At the tail of a patrol robot, this wall closes a folded aluminium shell and carries the controls that a guard uses, plus the sensors for reversing. The shell is 476 mm wide and 97 mm high inside, and the wall fits inside its end. Three devices with 22 mm barrels go in: key switch, reset button and charge socket, with collars up to 32 mm across. Four ultrasonic sensors with 18.8 mm bodies and 23 mm flanges must watch the whole width. From the middle of the lower edge, a removable lid is fixed by M5 screws at ±170 mm, 81 mm up, and its end plate covers everything above 69 mm. Rain hits it directly. The run is 60 a year.

A flat 2 mm sheet of 5052 matches the shell for welding and needs no fold. I cut it to 476 x 97 mm with 2 mm radii at the top corners to follow the shell's bends.

All seven devices share one row, 39 mm above the lower edge. The largest collar then ends at 55 mm, 14 mm below the lid's end plate, so the lid comes off without touching a switch. The controls sit at 0 and ±110 mm in 22.3 mm holes, the standard size for these barrels. The sensors sit between and outside them, at ±55 and ±185 mm, and so cover the width. Neighbouring collars stay at least 27 mm apart, enough for fingers and a plug.

Two 6.4 mm holes at ±170 mm take pressed M5 nuts, because 2 mm of aluminium is too thin for a lasting thread. The wall is powder coated after welding.

The model, in FreeCAD:

```python
"""Plinth end, the wall at the tail of the shell. The origin is on the floor under the robot's middle, with z up and y to the rear:
the middle of the wall's lower edge lies at x = 0, z = 431, and its outer face at y = 490."""

import FreeCAD as App
import Part
from FreeCAD import Vector

DECK_GAP = 2  # closed-cell seals, squeezed by a third
FRAME_Z = 427
SKIN = 2
DECK_Z = FRAME_Z + SKIN
BODY_Z = DECK_Z + DECK_GAP  # cabin, plinth, side rails and hatch cover stand on foam
CABIN_X = 240
PLINTH_Z = 530
TAIL_Y = 490
LID_SCREW = (170, 512)
TAIL_SWITCHES_X, TAIL_SONARS_X, TAIL_SWITCH_Z = (-110, 0, 110), (185, 55), 470


def both(half):
    """The points, then their mirror images in the opposite order."""
    return [*half, *((-x, z) for x, z in half[::-1])]


def holes(d, points):
    return [Part.makeCylinder(d / 2, SKIN + 2, Vector(x, TAIL_Y - SKIN - 1, z), Vector(0, 1, 0)) for x, z in points]


half_width = CABIN_X - SKIN
top = PLINTH_Z - SKIN
wall = Part.makeBox(2 * half_width, SKIN, top - BODY_Z, Vector(-half_width, TAIL_Y - SKIN, BODY_Z))
corners = [e for e in wall.Edges if e.Length < SKIN + 0.01 and e.CenterOfMass.z > top - 0.01]
wall = wall.makeFillet(SKIN, corners)

cutters = holes(22.3, [(x, TAIL_SWITCH_Z) for x in TAIL_SWITCHES_X])  # IEC 60947-5-1 panel holes
cutters += holes(19, both([(x, TAIL_SWITCH_Z) for x in TAIL_SONARS_X]))
cutters += holes(6.4, both([LID_SCREW]))

result = wall.cut(cutters)
Part.show(result)
```
